This cover closes the base of an indoor robot against kicks and trolleys, 1,000 a year; from the floor's centre, x rearward, it runs from a bumper's top at 58 mm to 212 mm height, where sensors looking down need its front edge within 160 mm, and at its foot it must stay within 188 mm to leave the bumper its travel. It stands on a deck at 191 mm with M4 threads at x −30, y ±115 and x 100, y ±85, and lets through a column with looms (124 by 200 mm at x 26), a 76 mm scanner at x −96 with lugs 12 mm wide at x −98, out to y ±53, and leads at x −81, y ±133. A battery 134 by 70 mm, centred 146 mm up, leaves rearward behind a flush door held at y ±75.5, and a tray lying on top has a sprue mark at x 122 and a 10 mm hole at x 104.

It is a large visible shell with many openings, so I mould it in ABS with 3 mm walls. The walls lean in from about 188 mm at the foot to 160 mm at the top, which keeps the sensors' view and lets the core draw downward.

The top is closed and carries the openings: 128 by 210 mm for column and looms, 80 mm for the scanner with a cross slot for its lugs, and two 5 mm holes for leads. Four hollow pillars, 9 mm across at the foot, reach down 21 mm to the deck, so long screws clamp through them without bending the top.

A slide forms the battery's doorway, 176 by 80 mm. That leaves 5 mm above and below the pack and room for the door's fixings. A step round it, 4 mm wide and 1.4 mm deep, seats the door flush.

The sprue enters the top at x 104, so its mark stands in the tray's hole. A 10 mm hole at x 122 takes the tray's mark, and the two lie flat.

The model, in FreeCAD:

```python
"""Skirt."""

import math

import FreeCAD as App
import Part
from FreeCAD import Vector

UP = Vector(0, 0, 1)
DOWN = Vector(0, 0, -1)
BACK = Vector(1, 0, 0)
SIDES = (1, -1)
CLEAR = {2.2: 2.5, 2.9: 3.4, 3: 3.4, 3.5: 4, 4: 4.5, 5: 5.5, 6: 6.6, 10: 11}  # clearance holes by screw
WALL = 3
DRAFT = 0.7
REBATE = 1.4
SKIRT_Z = 58.5
SLOT_Z = 212
SKIRT_ROWS = [(SKIRT_Z, -188, 188, 187, 3.1), (110, -185, 185, 184, 3.1), (165, -177, 177, 176, 3.1), (196, -170, 169, 169, 3.1), (207, -166, 165, 165, 3.1), (SLOT_Z, -160, 159, 159, 3.1)]
LINER_GATE_X = 122
GATE_ROOM = 10
SLOT_SCREWS = [(x, side * y) for x, y in ((-30, 115), (100, 85)) for side in SIDES]
LOOM_X, LOOM_L, LOOM_W = 26, 128, 210  # opening for the column's foot and the looms
RECEIVER_X = -81
RECEIVER_Y = 134
DOOR_Z = 146
DOOR_W = 176
DOOR_H = 80
DOOR_R = 8
DOOR_RIM = 4
CHASSIS_Z = 100
CHASSIS_T = 5
BATTERY_L = 152
BATTERY_PLAY = 0.5
POST_L = 81
DOOR_POST = 65
BAR_X = BATTERY_L / 2 + BATTERY_PLAY
DECK_Z, DECK_T = CHASSIS_Z + CHASSIS_T + POST_L, 5
DECK_TOP = DECK_Z + DECK_T
LIDAR_X = -96
LIDAR_D = 76
LUG_X, LUG_Y, LUG_W = -98, 47, 12  # the scanner's plate is screwed down from above, by two lugs


def peg(point, axis, length, d, draft=DRAFT):
    """A drafted pin that is d across at the point and grows along the axis."""
    return Part.makeCone(d / 2, d / 2 + length * math.tan(math.radians(draft)), length, point, axis)


def bore(point, axis, length, d):
    return Part.makeCylinder(d / 2, length, point, axis)


def eased(rows, count):
    """Rows at even steps, on curves that pass through the given ones and never overshoot them."""
    steps = [math.hypot(b[0] - a[0], max(abs(v - u) for u, v in zip(a[1:4], b[1:4]))) for a, b in zip(rows, rows[1:])]
    rates = [[(v - u) / h for u, v in zip(a, b)] for a, b, h in zip(rows, rows[1:], steps)]
    slopes = [rates[0], *([2 * p * q / (p + q) if p * q > 0 else 0 for p, q in zip(a, b)] for a, b in zip(rates, rates[1:])), rates[-1]]
    out = []
    for i in range(count):
        s, k = i * sum(steps) / (count - 1), 0
        while k < len(steps) - 1 and s > steps[k]:
            s, k = s - steps[k], k + 1
        t, h = s / steps[k], steps[k]
        out.append([(1 + 2 * t) * (1 - t) ** 2 * a + t * (1 - t) ** 2 * h * p + t * t * (3 - 2 * t) * b + t * t * (t - 1) * h * q for a, b, p, q in zip(rows[k], rows[k + 1], slopes[k], slopes[k + 1])])
    return out


def between(curve, x):
    """The height of a chain of points at x."""
    k = min(max(sum(p[0] <= x for p in curve), 1), len(curve) - 1)
    (x0, y0), (x1, y1) = curve[k - 1], curve[k]
    return y0 + (y1 - y0) * (x - x0) / (x1 - x0)


def sunk(rows, depth, shut, count):
    """Rows of the surface that lies at a depth under the skin. shut names the closed ends; an open end runs 1 further."""
    fine, curves = eased(rows, 8 * count - 7), []
    for column, inward in ((1, 1), (2, -1), (3, -1)):
        leans = [math.atan2(b[column] - a[column], b[0] - a[0]) for a, b in zip([fine[0], *fine], [*fine[1:], fine[-1]])]
        curves.append([(r[0] - inward * depth * math.sin(a), r[column] + inward * depth * math.cos(a)) for r, a in zip(fine, leans)])
    first = rows[0][0] + (depth if "start" in shut else -bool(depth))
    last = rows[-1][0] - (depth if "end" in shut else -bool(depth))
    levels = [p[0] for p in curves[2][::8]]
    levels = [first + (z - levels[0]) * (last - first) / (levels[-1] - levels[0]) for z in levels]
    return [(z, *(between(c, z) for c in curves), r[4]) for z, r in zip(levels, fine[::8])]


def girth(x0, x1, half, n):
    """24 points round a section that is widest at mid, from its back by its +y side."""
    mid, points = (x0 + x1) / 2, []
    for k in range(24):
        c, s = math.cos(k * math.pi / 12), math.sin(k * math.pi / 12)
        r = (abs(c) ** n + abs(s) ** n) ** (-1 / n)
        points.append((mid + c * r * (x1 - mid if c > 0 else mid - x0), half * s * r))
    return points


def loop(points):
    curve = Part.BSplineCurve()
    curve.interpolate(Points=points, PeriodicFlag=True, Parameters=[float(k) for k in range(len(points) + 1)])
    return Part.Wire([curve.toShape()])


def ring(row):
    z, x0, x1, half, n = row
    return loop([Vector(x, y, z) for x, y in girth(x0, x1, half, n)])


def body(rows, depth=0, shut="", count=14):
    """The smooth solid through the rows, at a depth under its skin."""
    return Part.makeLoft([ring(row) for row in sunk(rows, depth, shut, count)], True, False, False, 8)


def skirt_body(depth):
    return body(SKIRT_ROWS, depth, "end", count=24)


def rounded(box, axis, radius):
    """The box with its edges along the axis rounded."""
    return box.makeFillet(radius, [e for e in box.Edges if abs(e.tangentAt(e.FirstParameter).dot(axis)) > 0.9])


def slot_openings(z, height):
    """Where scanner, column, looms and the four long screws pass the skirt's top."""
    loom = rounded(Part.makeBox(LOOM_L, LOOM_W, height, Vector(LOOM_X - LOOM_L / 2, -LOOM_W / 2, z)), UP, 15)
    lidar = bore(Vector(LIDAR_X, 0, z), UP, height, LIDAR_D + 4)
    r = LUG_W / 2 + 2
    a, b = Vector(LUG_X + r, -LUG_Y, z), Vector(LUG_X + r, LUG_Y, z)
    c, d = Vector(LUG_X - r, LUG_Y, z), Vector(LUG_X - r, -LUG_Y, z)
    outline = Part.Wire([
        Part.LineSegment(a, b).toShape(),
        Part.Arc(b, Vector(LUG_X, LUG_Y + r, z), c).toShape(),
        Part.LineSegment(c, d).toShape(),
        Part.Arc(d, Vector(LUG_X, -LUG_Y - r, z), a).toShape(),
    ])
    lugs = Part.Face(outline).extrude(UP * height)
    screws = [bore(Vector(x, y, z), UP, height, CLEAR[4]) for x, y in SLOT_SCREWS]
    return [loom, lidar.fuse(lugs).removeSplitter(), *screws]


def doorway(grow):
    """The battery door's opening, carried out through the skirt's back."""
    w, h = DOOR_W + 2 * grow, DOOR_H + 2 * grow
    box = Part.makeBox(120, w, h, Vector(BAR_X + DOOR_POST - 10, -w / 2, DOOR_Z - h / 2))
    return rounded(box, BACK, DOOR_R + grow)


skirt = skirt_body(0).cut(skirt_body(WALL))
skirt = skirt.fuse([peg(Vector(x, y, DECK_TOP), UP, SLOT_Z - DECK_TOP - 1, 9) for x, y in SLOT_SCREWS])
skirt = skirt.cut([*slot_openings(DECK_TOP, SLOT_Z - DECK_TOP), bore(Vector(LINER_GATE_X, 0, SLOT_Z), DOWN, WALL + 1, GATE_ROOM)])
skirt = skirt.cut([bore(Vector(RECEIVER_X, side * (RECEIVER_Y - 1), SLOT_Z), DOWN, WALL + 1, 5) for side in SIDES])  # receivers' leads
skirt = skirt.cut(doorway(0))
skirt = skirt.cut(doorway(DOOR_RIM).cut(skirt_body(REBATE)))

result = skirt
Part.show(result)
```
